- Main shell of a toy car's flywheel gearbox; it also carries one end of the rear axle.
- Datum: x rearward, y from the middle, z from the floor.
- Shafts (x, z): axle 2.3 mm at (110, 18.25); fixed gear pins 1.5 × 14 mm at (101.3, 23.25) and (102.9, 31.9); flywheel shaft at (94.1, 31.9), its 1.5 mm tip ending at y -1.8.
- Gear radii in that order: 7.9, 6.6, 6.6 and 3 mm; they lie at y -7.2 to 1, -3 to 2, -0.5 to 4.5 and 2.3 to 6.2.
- A 1.2 mm cover closes it at y 6.5.
- Wheel's inner face: y -30.2. It pushes up with 35 N.
- Chassis: floor z 8.2; side wall at y -20.6 with a round seat for the axle's support, 2.5 mm radius; ST2.2 screw boss at (x 86.2, y 2.5), top z 22.
- Body prop above: (x 110, y -26.5), underside z 41.2.
- Drive torque 55 N mm; flywheel 9,800 rpm; greased.
- 300,000 a year.

The wheel's load decides the shape. A bearing in the box's wall would leave the axle hanging out by more than 20 mm, so a sleeve runs to y -29.9, with a 3 mm long bearing at its end that also takes the wheel's thrust. A fin on the sleeve, 1.4 mm thick at the box and 1.0 mm at the wheel's end, with a flange on top, passes the 35 N up to the body's prop. A keel below stands against the chassis wall.

The box itself is PP with 0.8 mm walls, tough and easy with grease. Bosses hold the gear pins in 1.56 mm holes and keep the gears in their planes. The flywheel's tip runs in a 1.65 mm hole with a thrust face 0.3 mm beyond it.

Two pegs locate the cover and three clips on the rim hold it, so closing needs no screws. One slotted ear takes the chassis screw. At 23.8 mm from the axle it sees only 55 / 23.8 = 2.3 N. Everything draws along y, sleeve included, so the mould has no slides.

CAD program (FreeCAD, mm):

```python
"""Gearbox case. A box with a screw ear, a sleeve for the axle and a boss for each shaft. Two pegs locate the cover, and three clips hold it."""

import math
import FreeCAD as App
import Part
from FreeCAD import Vector

THIN_PP = 0.8
MOULD_GRIP = 0.08
SNUG = 0.06
RUN = 0.15
FRONT_X, WHEELBASE, TYRE_D = 35, 75, 36.5
REAR_X, AXLE_Z = FRONT_X + WHEELBASE, TYRE_D / 2
WHEEL_Y = 30.2
AXLE_D = 2.3
MODULE, PINION_TEETH, AXLE_TEETH, WHEEL_TEETH = 0.5, 10, 30, 25
GEAR_WAYS = (150, 80, 180)  # the way from each shaft to the next, in degrees from +x toward +z
CASE = [(89.2, 20, 4), (100.6, 8.6, 6), (119.8, 8.6, 8), (119.8, 27, 8), (116, 41.6, 2), (89.2, 41.6, 8)]
CASE_Y, COVER_Y, END_PLAY = -7.7, 6.5, 0.3
SLEEVE_Y, SLEEVE_D, BEARING_L = WHEEL_Y - END_PLAY, 5.4, 3  # the sleeves carry the axle next to the wheels, and take their thrust
FIN_Z = 41.3
FIN_Y = 28.8
FIN_T = 1.4
KEEL_Y = 20.3
CASE_PEGS = {(116.6, 28): 10, (93.2, 37): 135}  # and the way from each to the wall
CASE_SCREW, EAR_Z = (86.2, 2.5), 22  # takes the drive's torque
FLYWHEEL_SHAFT_D = (1.5, 1.7, 2.2, 2.6)  # tip, pinion's seat, journal and discs' seat: each part passes over the smaller steps untouched
TIP_Y, PINION_Y = -1.8, (2.3, COVER_Y - END_PLAY)
GEAR_Y = (-0.7, 0, 2, 2.5, 4.5)
CASE_CLIPS = {(119.8, 21): 0, (104.2, 41.6): 90, (94.9, 14.3): 225}  # on the rim, and the way that each barb points
CLIP_W, CLIP_BARB, COVER_T, EAR_T = 4, 0.45, 1.2, 1.5
GEAR_PIN_D = 1.5
Y = Vector(0, 1, 0)
Z = Vector(0, 0, 1)


def polar(centre, radius, angle):
    return centre[0] + radius * math.cos(math.radians(angle)), centre[1] + radius * math.sin(math.radians(angle))


def spot(axis, u, v, level):
    """A sketch across "x" is drawn in (y, z), across "y" in (x, z), across "z" in (x, y)."""
    return Vector(*{"x": (level, u, v), "y": (u, level, v), "z": (u, v, level)}[axis])


def across(half):
    """A symmetric outline from one half of it; the other half has the first coordinate's sign turned."""
    return [*half, *((-y, z, *r) for y, z, *r in reversed(half) if y)]


def rect(u0, u1, v0, v1, radius=0):
    return [(u0, v0, radius), (u1, v0, radius), (u1, v1, radius), (u0, v1, radius)]


def outline(axis, corners, level, inset=0.0):
    """Lines and arcs through corners (u, v) or (u, v, radius), drawn in by inset all round."""
    points = [Vector(c[0], c[1], 0) for c in corners]
    hand = math.copysign(1, sum(a.cross(b).z for a, b in zip(points, points[1:] + points[:1])))
    ends = []
    for k, point in enumerate(points):
        come = (point - points[k - 1]).normalize()
        go = (points[(k + 1) % len(points)] - point).normalize()
        turn = math.atan2(come.cross(go).z, come.dot(go))
        inward = Z.cross(come + go).normalize() * hand
        p = point + inward * (inset / math.cos(turn / 2))
        radius = corners[k][2] if len(corners[k]) > 2 else 0
        if radius:
            radius = max(radius - inset * hand * math.copysign(1, turn), 0.1)
            run = radius * math.tan(abs(turn) / 2)
            crown = p + (go - come).normalize() * (radius / math.cos(turn / 2) - radius)
            ends.append([p - come * run, crown, p + go * run])
        else:
            ends.append([p])
    ends = [[spot(axis, p.x, p.y, level) for p in group] for group in ends]
    edges = []
    for k, group in enumerate(ends):
        if len(group) == 3:
            edges.append(Part.Arc(*group).toShape())
        edges.append(Part.LineSegment(group[-1], ends[(k + 1) % len(ends)][0]).toShape())
    return Part.Wire(edges)


def prism(axis, corners, start, end, draft=0.0, inset=0.0):
    """The outline run from start to end; it narrows by draft degrees on its way."""
    first = outline(axis, corners, start, inset)
    if draft:
        last = outline(axis, corners, end, inset + abs(end - start) * math.tan(math.radians(draft)))
        return Part.makeLoft([first, last], True, True)
    return Part.Face(first).extrude(spot(axis, 0, 0, end - start))


def peg(axis, at, diameter, start, end, draft=0.0):
    """A round boss or hole from start to end; it narrows by draft degrees on its way."""
    base, heading, length = spot(axis, *at, start), spot(axis, 0, 0, end - start), abs(end - start)
    if draft:
        return Part.makeCone(diameter / 2, diameter / 2 - length * math.tan(math.radians(draft)), length, base, heading)
    return Part.makeCylinder(diameter / 2, length, base, heading)


def way(start, end):
    return math.degrees(math.atan2(end[1] - start[1], end[0] - start[0]))


SHAFTS = [(REAR_X, AXLE_Z)]  # rear axle, first gear, second gear, flywheel
for teeth, toward in zip((AXLE_TEETH, WHEEL_TEETH, WHEEL_TEETH), GEAR_WAYS):
    SHAFTS.append(polar(SHAFTS[-1], MODULE * (teeth + PINION_TEETH) / 2, toward))


def line(points, width=0.6):
    """The outline of a narrow strip along points."""
    sides = [[], []]
    for k, p in enumerate(points):
        heading = way(points[max(k - 1, 0)], points[min(k + 1, len(points) - 1)])
        for side, turn in zip(sides, (90, -90)):
            side.append((*polar(p, width / 2, heading + turn), *p[2:]))
    return sides[0] + sides[1][::-1]


def stud(axis, at, diameter, start, end):
    """A peg with a lead-in at its end."""
    neck = end - math.copysign(0.35, end - start)
    return peg(axis, at, diameter, start, neck).fuse(peg(axis, at, diameter, neck, end, 35))


def axle_sleeve():
    """Its fin leads the wheel's load up into the rear body; its keel stands against the sump's wall."""
    root, t = COVER_Y + COVER_T, FIN_T / 2
    tee = [(t, AXLE_Z), (t, FIN_Z - FIN_T), (2.2, FIN_Z - FIN_T), (2.2, FIN_Z)]
    fin = prism("y", [(REAR_X + x, z) for x, z in across(tee)], root, FIN_Y, 0.55)
    keel = prism("y", rect(REAR_X - t, REAR_X + t, 11.8, AXLE_Z), root, KEEL_Y, 0.55, 0.1)
    return peg("y", SHAFTS[0], SLEEVE_D, root, SLEEVE_Y, 1).fuse([fin, keel]).removeSplitter()


def sleeve_bore(inside, end):
    """Wide through the sleeve, and a bearing at its end."""
    bearing = end - math.copysign(BEARING_L, end)
    return peg("y", SHAFTS[0], AXLE_D + 0.4, bearing, inside, -0.55).fuse(peg("y", SHAFTS[0], AXLE_D + RUN, bearing, end))


def case_room():
    return prism("y", CASE, COVER_Y, CASE_Y, 0.6, THIN_PP)


def case_tie(at, toward):
    """A post under a cover peg, and a web from it to the wall."""
    web = prism("y", line([at, polar(at, 5, toward)], THIN_PP), COVER_Y + 0.1, CASE_Y - 1, -0.6)
    post = peg("y", at, 2.6, COVER_Y + 0.1, CASE_Y - 1, -0.6)
    post = post.rotated(spot("y", *at, 0), Y, 180 - toward)  # the cone's seam lies inside the web
    return post.fuse(web).removeSplitter()


def at_clips(solid):
    """A copy at each clip of a solid drawn at the origin, with +x out of the case."""
    return [solid.rotated(Vector(0, 0, 0), Y, -toward).translated(Vector(x, 0, z)) for (x, z), toward in CASE_CLIPS.items()]


def clip():
    """Stands on the case's wall, which gives as the barb passes through the cover."""
    face = COVER_Y + COVER_T + 0.05
    side = [(-THIN_PP, COVER_Y), (0, COVER_Y), (0, face), (CLIP_BARB, face), (CLIP_BARB, face + 0.3), (-0.1, face + 1.3), (-THIN_PP, face + 1.3)]
    return prism("z", side, -CLIP_W / 2, CLIP_W / 2)


back, thrust, (x, y) = CASE_Y - 1, TIP_Y - END_PLAY, CASE_SCREW
case = prism("y", CASE, COVER_Y, back, 0.6)
ear = prism("y", rect(x - 2.8, CASE[0][0] + 0.6, EAR_Z, EAR_Z + EAR_T), COVER_Y, y - 2.4, 0.55, -0.04)
case = case.fuse(ear).removeSplitter()
case = case.cut(prism("z", rect(x - 1.2, x + 1.2, y - 4, y + 1.2, 1.1), EAR_Z - 0.1, EAR_Z + EAR_T + 0.1))
ties = [case_tie(at, toward) for at, toward in CASE_PEGS.items()]
case = case.cut(case_room().cut(ties)).removeSplitter()
case = case.fuse(axle_sleeve().mirror(Vector(0, 0, 0), Y)).removeSplitter()
bosses = [peg("y", at, 3.7, end, CASE_Y, -1) for at, end in zip(SHAFTS[1:], (GEAR_Y[1] - 3.25, GEAR_Y[3] - 3.25))]
bosses.append(peg("y", SHAFTS[3], 3.7, PINION_Y[0] - END_PLAY - 0.2, CASE_Y, -1))
case = case.fuse(bosses).removeSplitter()
case = case.fuse([stud("y", at, 1.9 + MOULD_GRIP, COVER_Y, COVER_Y + COVER_T) for at in CASE_PEGS]).removeSplitter()
case = case.fuse(at_clips(clip())).removeSplitter()
case = case.cut([peg("y", at, GEAR_PIN_D + SNUG, CASE_Y, 3) for at in SHAFTS[1:3]])
case = case.cut(peg("y", SHAFTS[3], FLYWHEEL_SHAFT_D[0] + RUN, 3, thrust))
case = case.cut(peg("y", SHAFTS[3], 1.8, thrust - 1, -10, -1))
case = case.cut(sleeve_bore(CASE_Y + 1, -SLEEVE_Y))

result = case.removeSplitter()
Part.show(result)
```
